- Trigger of a drop-out fuse. The fuse link's tail holds it back. When the link melts, it must throw the tail out of the tube and release the folding joint, even dry and unlubricated.
- Datum: its pivot, a 6 mm pin. x points down the fuse tube, y outward to the tube's axis.
- Housing: a slot 17 mm wide. Its flat floor lies 7.5 mm from the pivot, square to the 215° direction, and must stop the flipper after 55° clockwise.
- Catch on the tube: 16.4 mm wide, its face running from (−19, 17.2) to (−15, 17.8). It pushes toward +y with about 60 N (estimate) and must be held down until release.
- Tail: 5 mm strand, from the tube's mouth at (−16, 48), over the flipper, to a clamp at (−10, −18).
- Spring: 0.42 N·m clockwise. Its coil is 14 mm across on a bush 12.8 mm long round the pin; its leg pushes toward +x near (17, 22).
- Outdoors, −40 to +40 °C, with ice.
- 20,000 a year.

The flipper has to hold 60 N yet let go without fail, so its hooks rest on a face that cannot lock them. They move off at about 45° to x while the catch's face lies at 8.5°. That leaves about 35° between them, and they slip at any friction below tan 35° = 0.7.

It is a U stamped from 1.5 mm stainless 304, which needs no plating that could wear at the hooks. The two ears are 13.2 mm apart inside, which takes the 12.8 mm bush and its coil. Outside they measure 16.2 mm, 0.4 mm clear of the slot on each side.

Each ear ends in a hook. Together the hooks bear on about 2 × 1.5 × 3.5 = 10 mm², only 6 MPa.

A 7 mm tongue, bent over from the web, carries the tail. The ears rise higher on both sides and keep the strand from sliding off. After 55° the ears' lower front corners, at y = −7.5 when armed, strike the slot's floor.

The model, in CadQuery:

```python
"""Flipper."""

import cadquery as cq

PIN_HOLE = 6.1
TOE = [(-19, 17.2), (-15, 17.8)]  # the face of the catch, 35 degrees off the path of the flipper's hooks, so that they slip even when dry
FLIPPER_T = 1.5
FLIPPER_HALF = 8.1
FLIPPER_HUB = 7.5
FLIPPER_X = 19
FLIPPER_FROM = 8
FLIPPER_TO = 29


def prism(corners, start, end, plane="XY"):
    """A prism from the corners of its section, (x, y) or (x, y, radius)."""
    base = cq.Workplane(plane).workplane(offset=start)
    part = base.polyline([c[:2] for c in corners]).close().extrude(end - start)
    for x, y, radius in [c for c in corners if len(c) > 2]:
        middle = base.plane.toWorldCoords((x, y, (end - start) / 2))
        part = part.edges(cq.selectors.NearestToPointSelector(middle.toTuple())).fillet(radius)
    return part


t, hub = FLIPPER_T, FLIPPER_HUB
web, side, fold = FLIPPER_X - t, FLIPPER_HALF - t, FLIPPER_X - 2 * t  # web and side are the inside faces
hook = [(TOE[0][0] + 0.5, 21, 1), (TOE[0][0] + 0.5, TOE[0][1] + 0.1), TOE[1], (TOE[1][0], 12, 2)]  # over the ferrule's catch
ear = prism([(-3.8, 0.7 - hub, 6.7), (9, -hub, 1), (13, FLIPPER_FROM, 1), (fold, FLIPPER_FROM), (fold, FLIPPER_TO), (fold - 0.5, FLIPPER_TO),
             (fold - 0.5, 35, 2), (11.5, 38, 1), (11.5, 11, 3), (-5, 11, 4), (-10.5, 22, 2), *hook], side, FLIPPER_HALF)
channel = prism([(-FLIPPER_HALF, fold - 0.5), (-FLIPPER_HALF, FLIPPER_X, 2 * t), (FLIPPER_HALF, FLIPPER_X, 2 * t), (FLIPPER_HALF, fold - 0.5),
                 (side, fold - 0.5), (side, web, t), (-side, web, t), (-side, fold - 0.5)], FLIPPER_FROM, FLIPPER_TO, "ZX")
tongue = prism([(FLIPPER_X, FLIPPER_TO - 1), (FLIPPER_X, 34 + t / 2, 2 + t), (12, 34 + t / 2),
                (12, 34 - t / 2), (web, 34 - t / 2, 2), (web, FLIPPER_TO - 1)], -3.5, 3.5)  # the tail rides on this tongue, between the ears

result = (
    channel
    .union(ear)
    .union(ear.mirror("XY"))
    .union(tongue)
    .cut(cq.Workplane("XY").circle(PIN_HOLE / 2).extrude(100, both=True))
)
```
